- Wheel rim for a rover that turns by scrubbing its tyres sideways.
- Datum: the tyre's mid-plane on the axle, outward positive.
- Hub flange: 56 mm in diameter, face at −4 mm, with an M10 thread in its centre. Three 8 mm pins on a 42 mm circle stand 8 mm out of the face.
- Drive housing: behind the wheel up to −14 mm, within a 71 mm radius. Eight M4 screw heads stand out of it up to −10 mm, within a 37 mm radius.
- Tyre: polyurethane, 324 mm in diameter, cast on to the rim. Its sides end at 246 mm diameter and ±60 mm; its seat is 232 mm in diameter. A ring of polyurethane foam inside it is drawn over the lip first and sits in a well, 224 mm in diameter up to ±40 mm, that rises to the seat at ±50 mm.
- Loads: 82 N m of torque; 686 N standing and 549 N sideways at the ground, when two wheels carry everything; 1.5 kN off a kerb.
- The wheel should come off on site with one tool.
- Yearly need: 160. Outdoor use.

At 160 a year a sand pattern pays and a die doesn't, and cutting a 246 by 130 mm rim from solid would waste most of the billet. So it is cast in A356, heat treated to T6, and turned where hub and tyre fit.

Twelve spokes, 12 mm wide at the front, run from the hub out to the barrel near its outer side. Spokes and bore have 1.5° of draft. The barrel is 3.7 mm thick at its thinnest, in the well. Lips at 246 mm hold the tyre sideways.

A 3 mm deep recess centres the hub on the 56 mm flange. Three 8.1 mm holes, 9 mm deep, take the pins: 82 / 0.021 / 3 = 1.3 kN each, or 20 MPa over 8 by 8 mm. One M10 screw in a 21 mm counterbore holds the wheel. At 40 N m it pulls about 20 kN, which is 90 MPa under a 20 mm washer, so the T6 treatment is needed there.

The part in build123d (millimetres):

```python
"""Rim."""

from functools import cache
from math import cos, pi, radians, sin, tan
from build123d import *

def circle_of(diameter, count, start=0):
    return [(diameter / 2 * cos(radians(start + 360 * k / count)), diameter / 2 * sin(radians(start + 360 * k / count))) for k in range(count)]


CLEAR = {3: 3.4, 4: 4.5, 5: 5.5, 6: 6.6, 8: 9, 10: 11}  # ISO 273, medium
LEAD_IN = 0.5
BOTH = (-1, 1)
LIP_R, LIP_W, LIP_T, LIP_BEVEL, BARREL_R, BARREL_DRAFT = 123, 65, 5, 3, 106, 1.5
BEAD_R, BEAD_W, WELL_R = 116, 54, 112
HUB_FACE_W, HUB_FACE_R, HUB_HOLE, HUB_HOLE_DEPTH = 12, 26, 21, 11
HUB_BACK_W = -7
HUB_BACK_R = 38
HUB_SEAT_W = -4
SPOKES = 12
SPOKE_W = 12
SPOKE_DEPTH = 12
SPOKE_ROOT_R = 35
KNEE_R, KNEE_W, SPOKE_END_W = 81, 50, 48
SPOKE_BACK = [(0, HUB_BACK_W), (HUB_BACK_R, HUB_BACK_W), (HUB_BACK_R + 2, HUB_BACK_W + 8), (KNEE_R + 2, KNEE_W - SPOKE_DEPTH, 12), (WELL_R - 2, SPOKE_END_W - SPOKE_DEPTH)]
SPOKE_FRONT = [(WELL_R - 2, SPOKE_END_W), (KNEE_R, KNEE_W, 16), (SPOKE_ROOT_R - 3, HUB_FACE_W + 2), (0, HUB_FACE_W + 2)]
HUB_FLANGE_D = 56
DRIVE_PINS = circle_of(42, 3, 30)
DRIVE_PIN_D = 8
DRIVE_PIN_HOLE = 9
ON_BASE = (Align.CENTER, Align.CENTER, Align.MIN)
HANGING = (Align.CENTER, Align.CENTER, Align.MAX)


def outline(corners, plane=Plane.XY):
    """A closed outline; a corner with a third number is rounded to that radius."""
    with BuildSketch(plane) as shape:
        with BuildLine():
            Polyline(*[corner[:2] for corner in corners], close=True)
        make_face()
        for x, y, radius in (corner for corner in corners if len(corner) == 3):
            fillet(shape.vertices().sort_by_distance((x, y, 0))[0], radius)
    return shape.sketch


def rims(builder, diameter):
    """The round edges of that diameter."""
    return builder.edges().filter_by(GeomType.CIRCLE).filter_by(lambda edge: abs(2 * edge.radius - diameter) < 0.001)


def barrel_radius(w):
    """The bore of the rim widens with the casting's draft on both sides of the spokes."""
    return BARREL_R + abs(w - SPOKE_END_W) * tan(radians(BARREL_DRAFT))


def spoke_gap(w):
    """The opening between two spokes at the level w; it narrows inward with the draft."""
    half = SPOKE_W / 2 + (KNEE_W - w) * tan(radians(BARREL_DRAFT))
    angle = pi / SPOKES
    tip, reach = half / sin(angle), LIP_R
    centre = (SPOKE_ROOT_R - SPOKE_W / 2) / (1 - sin(angle))
    return outline([(tip, 0, (centre - tip) * sin(angle)), (reach, -(reach - tip) * tan(angle)), (reach, (reach - tip) * tan(angle))], Plane.XY.offset(w))


@cache
def spider():
    """Hub and dished spokes, as cast. Every second gap runs into the hub's face, which leaves six U-shaped pairs."""
    with BuildPart() as gap:
        loft([spoke_gap(HUB_BACK_W - 1), spoke_gap(KNEE_W + 1)])
    with BuildPart() as star:
        revolve(outline([*SPOKE_BACK, *SPOKE_FRONT], Plane.XZ))
        with BuildSketch(Plane.XY.offset(HUB_FACE_W)):
            Circle(SPOKE_ROOT_R + 2)
            with PolarLocations(HUB_FACE_R + 16, SPOKES // 2):
                Circle(16, mode=Mode.SUBTRACT)
        extrude(amount=10, mode=Mode.SUBTRACT)
        with PolarLocations(0, SPOKES):
            add(gap.part, mode=Mode.SUBTRACT)
    return star.part


def rim_outside():
    """Lip, bead seat and well of the rim from the outer lip to the middle, as (radius, w)."""
    return [(LIP_R - 1, LIP_W), (LIP_R, LIP_W - 1), (LIP_R, LIP_W - LIP_T), (BEAD_R, LIP_W - LIP_T), (BEAD_R, BEAD_W - 4), (WELL_R, BEAD_W - 14)]


with BuildPart() as rim:
    inner, outer = ([(barrel_radius(s * (LIP_W - LIP_BEVEL)) + step, s * (LIP_W - LIP_BEVEL + step)) for step in (0, LIP_BEVEL)] for s in BOTH)
    bore = [*reversed(inner), (BARREL_R, SPOKE_END_W), *outer]
    revolve(outline([*rim_outside(), *[(r, -w) for r, w in reversed(rim_outside())], *bore], Plane.XZ))
    add(spider())
    with Locations((0, 0, HUB_FACE_W)):
        CounterBoreHole(CLEAR[10] / 2, HUB_HOLE / 2, HUB_HOLE_DEPTH)
    with Locations((0, 0, HUB_SEAT_W)):
        Cylinder(HUB_FLANGE_D / 2, 5, align=HANGING, mode=Mode.SUBTRACT)
        with Locations(*DRIVE_PINS):
            Cylinder(DRIVE_PIN_D / 2 + 0.05, DRIVE_PIN_HOLE, align=ON_BASE, mode=Mode.SUBTRACT)
    chamfer(rims(rim, HUB_FLANGE_D).sort_by(Axis.Z)[0], LEAD_IN)

result = rim.part
```
